- Ground plate of a steel excavator track, one on each chain link; 78 per machine, 46,800 a year.
- The links' pins are 154 mm apart. Measured from one pin toward the next, each link has M12 threads at 55.5 and 106.5 mm, 50 mm either side of the middle. Its rails support the plate out to 65 mm from the middle.
- Two tracks, 2.27 m long on the ground, carry 76.5 kN at no more than 45 kPa.
- It must grip in mud and on a 25° ramp, and keep stones from falling through between neighbours.
- Worst load: a quarter of the machine, 19 kN, on the outer edge of one plate standing on a stone.
- Rubble, grit and reinforcing bar.

Ground pressure asks for at least 375 mm of width; 450 mm gives 37 kPa. The outer edge then overhangs the rail by 160 mm, and 19 kN there makes 3.0 kNm. A plain 10 mm plate would see about 1,000 MPa. Three grousers, 20 mm high, bring this down to about 360 MPa and also give the grip.

At 46,800 a year a forging die pays. The shoe is drop forged in 42CrMo4, drilled, and oil hardened to 45 HRC against wear. The grousers taper from 18 to 11 mm and the ends have 6° of draft, so it leaves the die.

The plate runs from 12 mm before one pin to 17 mm past the next. There the sole steps up by 12 mm and passes over the next shoe's 10 mm nose with 2 mm of play, which closes the gap. Four 13.5 mm holes lie between the grousers, where the bolt heads are sheltered.

CAD program (FreeCAD, mm):

```python
"""Shoe."""

import math

import FreeCAD as App
import Part
from FreeCAD import Vector

PITCH = 154
RAIL_Y = 50
SHOE_W, SHOE_T, GROUSER_H, GROUSERS, SHOE_NOSE, SHOE_LIP = 450, 10, 20, (30, 81, 132), 12, 17  # nose and lip overlap at the pins
SHOE_HOLES = [((a + b) / 2, y * RAIL_Y) for a, b in zip(GROUSERS, GROUSERS[1:]) for y in (-1, 1)]
SHOE_SOLE = [(-SHOE_NOSE, 0), (PITCH - 25, 0), (PITCH - 13, SHOE_T + 2), (PITCH + SHOE_LIP, SHOE_T + 2)]


def fillet_long_edges(shape, radius, chosen):
    # only the edges along Y have their middle at y = 0
    edges = [e for e in shape.Edges if abs(e.CenterOfMass.y) < 1e-3 and chosen(e.CenterOfMass)]
    return shape.makeFillet(radius, edges)


def shoe_forging():
    top, last = SHOE_T + GROUSER_H, GROUSERS[-1]
    ribs = [node for x in GROUSERS[::-1] for node in ((x + 9, SHOE_T), (x + 5.5, top), (x - 5.5, top), (x - 9, SHOE_T))]
    section = [*SHOE_SOLE, (PITCH + SHOE_LIP - 1, SHOE_T + 9), (last + 7, SHOE_T + 11), *ribs[1:], (4, SHOE_T), (1 - SHOE_NOSE, SHOE_T - 3)]
    half = SHOE_W / 2 + 1
    outline = Part.makePolygon([Vector(x, -half, z) for x, z in section + section[:1]])
    profile = Part.Face(outline).extrude(Vector(0, 2 * half, 0))
    # grouser tips and lip
    profile = fillet_long_edges(profile, 2, lambda c: c.z > SHOE_T + 5)
    # grouser roots
    profile = fillet_long_edges(profile, 3, lambda c: abs(c.z - SHOE_T) < 1e-3 and c.x > 20)
    # nose
    profile = fillet_long_edges(profile, 20, lambda c: c.distanceToPoint(Vector(4, 0, SHOE_T)) < 1e-3)
    profile = fillet_long_edges(profile, 2, lambda c: c.distanceToPoint(Vector(1 - SHOE_NOSE, 0, SHOE_T - 3)) < 1e-3)

    # ends drafted by 6 degrees
    height = top + 1
    y0 = SHOE_W / 2
    y1 = y0 - height * math.tan(math.radians(6))
    ends = [(-y0, 0), (y0, 0), (y1, height), (-y1, height), (-y0, 0)]
    blank = Part.Face(Part.makePolygon([Vector(-2 * PITCH, y, z) for y, z in ends])).extrude(Vector(4 * PITCH, 0, 0))
    return blank.common(profile)


body = shoe_forging()
d = 13.5
depth = SHOE_T

holes = [Part.makeCylinder(d / 2, depth + 2, Vector(x, y, -1)) for x, y in SHOE_HOLES]

result = body.cut(holes)
Part.show(result)
```
